On our steam steriliser a beam swings over the lid, and its free end must be caught and held down. Design the post that does this; one per machine, 600 a year.

Datum: the post's axis and the milled seat it stands on, 70 mm across. Local x points away from the chamber. The seat plate is 19.5 mm thick with a 24.5 mm hole, open below for a nut. A 5 mm dowel stands 6 mm out of it at x = 20. A cover plate 13 to 15 mm above the seat has a 58 mm hole.

The beam's tongue is 28 mm wide and reaches in from the chamber to x = −1. It lies 67.5 to 96.5 mm above the seat, and its top bears as far as x = −4.4. Its top edge on the −y side, which leads, has a 2 mm chamfer. It arrives sideways, from +y, and must stop centred. Under test it lifts with 20.5 kN. The post gets hot and damp.

The tongue needs a roof above it, a wall to stop it, and two open sides. I turn a 55 mm post from C45 bar and mill one notch into it, open toward the chamber and toward +y. The wall at y = −14 stops the 28 mm tongue on centre. The notch runs from 61.5 to 97.5 mm, so the tongue has 6 mm below and 1 mm above, and 27 mm of steel is left as the roof.

The neck beside the notch is the weak section, about 1,370 mm². The pull acts some 25 mm off its centre: 20.5 kN × 25 mm is 0.51 kN·m. With 151,000 mm⁴ and the edge at 32 mm, bending gives 108 MPa and direct pull 15, well below yield. The notch's corners at the tongue's end have a 5 mm radius to ease the stress. 6.5 mm is too large: it leaves the roof flat only to x = −5.5, so the tongue's top edge at x = −4.4 meets the curve 0.1 mm before the roof. With 5 mm the roof is flat to x = −4. The neck's highest stress falls on the corners along the stop wall. The water test must prove them, but it loads them only once, and from a sharp corner a crack can grow with every run of the steriliser. So they have a 1 mm radius, from the cutter's corner; the tongue's chamfer clears it.

Below the shoulder an M24 stud, 50 mm long, passes the plate and takes washer and nut. A 5.1 mm hole on the dowel fixes the notch's direction. Nickel plating keeps rust off.

The part in CadQuery (millimetres):

```python
"""Latch post. The notch is open toward the chamber and toward the arriving tongue; its back wall stops the swing."""

from math import radians, tan
import cadquery as cq

DECK = 735
HEADER_TOP = DECK - 14
POST_D, POST_STUD, POST_H = 55, 50, 110
POST_Z = HEADER_TOP - 0.5
DOWEL_D, DOWEL_R = 5, 20  # the dowel keys the post to the seat plate
NOTCH = (47, 83)
NOTCH_R = 5  # keeps the roof flat as far as the tongue bears
STOP_WALL_R = 1  # left along the stop wall by the cutter's corner
TONGUE_W = 28
POST_FOOT = [(0, -POST_STUD), (10, -POST_STUD), (12, 2 - POST_STUD), (12, 0), (POST_D / 2, 0)]
POST_TOP = DECK - POST_Z + POST_H
LATCH_POST = POST_FOOT + [(POST_D / 2, POST_TOP - 1), (POST_D / 2 - 1, POST_TOP), (0, POST_TOP)]


def drill(d, depth, at):
    """A blind hole upward from the place; it ends in the drill's point."""
    return (
        cq.Workplane("XZ", origin=at)
        .polyline([(0, 0), (d / 2, 0), (d / 2, depth), (0, depth + d / 2 / tan(radians(59)))])
        .close()
        .revolve(360, (0, 0), (0, 1))
    )


z0, z1 = (DECK - POST_Z + z for z in NOTCH)
notch = (
    cq.Workplane("XY", origin=(-POST_D, -TONGUE_W / 2, z0))
    .box(POST_D + 1, POST_D, z1 - z0, centered=False)
    .edges("|Y and >X")
    .fillet(NOTCH_R)
    .faces("<Y")
    .edges()
    .fillet(STOP_WALL_R)
)
post = (
    cq.Workplane("XZ")
    .polyline(LATCH_POST)
    .close()
    .revolve(360, (0, 0), (0, 1))
    .cut(drill(DOWEL_D + 0.1, 8, (DOWEL_R, 0, 0)))
    .cut(notch)
)

result = post
```
